After a power cut an operator pushes a hand crank down into a motor below and turns it. The crank's upright shaft needs a guide in the sheet roof. Heights are from the roof's top.

- Roof: 1.2 mm steel, a 30.5 mm hole, three M5 nuts on a 48 mm circle.
- Shaft: 16 mm, stepping to 12 mm at -12 when up. It moves down 10 mm. A ring on the thin part, placed to suit, stops under the guide.
- A return spring, 15.5 mm outside, sits under the step and is 36 long at rest.
- The motor's cowl is at -82; the crank's arm comes down to +34.
- The handle is 70 mm off the axis, about 100 above the roof. It takes 50 N sideways, and the push down is on it too. The shaft must not jam.
- It stands unused for months in fumes. 200 a year.

The danger is the push. With force P at 70 mm off the axis, two supports 55 mm apart each feel 70/55 = 1.27 P sideways. At a friction of 0.4 that would hold the shaft fast; at 0.1 it costs a quarter of the push. So the guide is long, 70 mm in all, and has a PTFE-lined bush 15 mm long at each end. They also run dry, which suits a thing nobody greases.

The upper bore is 18 mm for the 16 mm shaft's bush, the lower one 14 for the 12 mm stem. Between them a 16.5 mm room holds the spring, with its floor at -48.

The body is 30 mm across and ends at -67, 15 above the cowl. A 62 mm flange, 3 thick, spreads the load on the thin roof and takes three M5 screws. I turn it from brass and nickel it, so that it can't rust fast to the shaft.

The model, in CadQuery:

```python
"""Hand crank guide. As long as the crank's throw, with a PTFE-lined bush at each end, so that a push on the handle doesn't cock the shaft.
Z points up, and the roof's top lies at Z = 798 (LOW_ROOF), not at 0."""

import cadquery as cq

CLEARANCE = {3: 3.4, 4: 4.5, 5: 5.5, 6: 6.6, 8: 9, 10: 11, 12: 13.5}
EDGE = 0.5
LOW_ROOF = 798
HAND_SHAFT = 16
HAND_STEM = 12
GUIDE_D, GUIDE_BOTTOM, GUIDE_FLOOR, GUIDE_FLANGE, GUIDE_CIRCLE = 30, 731, 750, (62, 3), 48
GUIDE_BUSH_WALL = 1
GUIDE_BUSH_L = 15

GUIDE_TOP = LOW_ROOF + GUIDE_FLANGE[1]

# The tube and its flange
guide = (
    cq.Workplane("XY", origin=(0, 0, GUIDE_BOTTOM))
    .circle(GUIDE_D / 2)
    .extrude(LOW_ROOF - GUIDE_BOTTOM)
    .faces(">Z")
    .workplane()
    .circle(GUIDE_FLANGE[0] / 2)
    .extrude(GUIDE_FLANGE[1])
)

# The bores for the stem and the shaft, each with a seat for its bush
guide = (
    guide.faces("<Z")
    .workplane()
    .cboreHole(HAND_STEM + 0.5, HAND_STEM + 2 * GUIDE_BUSH_WALL, GUIDE_BUSH_L)
    .faces(">Z")
    .workplane()
    .cboreHole(HAND_SHAFT + 0.5, HAND_SHAFT + 2 * GUIDE_BUSH_WALL, GUIDE_BUSH_L, depth=GUIDE_TOP - GUIDE_FLOOR)
)

# Chamfers: the flange's rim, both ends, and the stem's bore at the floor
guide = (
    guide.edges("%CIRCLE")
    .edges(cq.selectors.RadiusNthSelector(-1))
    .chamfer(EDGE)
    .faces("<Z")
    .edges()
    .chamfer(EDGE)
    .faces(">Z")
    .edges(cq.selectors.RadiusNthSelector(0))
    .chamfer(EDGE)
    .edges("%CIRCLE")
    .edges(cq.selectors.RadiusNthSelector(0))
    .edges(">Z")
    .chamfer(EDGE)
)

# Screw holes in the flange
result = (
    guide.cut(
        cq.Workplane("XY", origin=(0, 0, LOW_ROOF))
        .polarArray(GUIDE_CIRCLE / 2, 0, 360, 3)
        .circle(CLEARANCE[5] / 2)
        .extrude(GUIDE_FLANGE[1])
    )
)
```
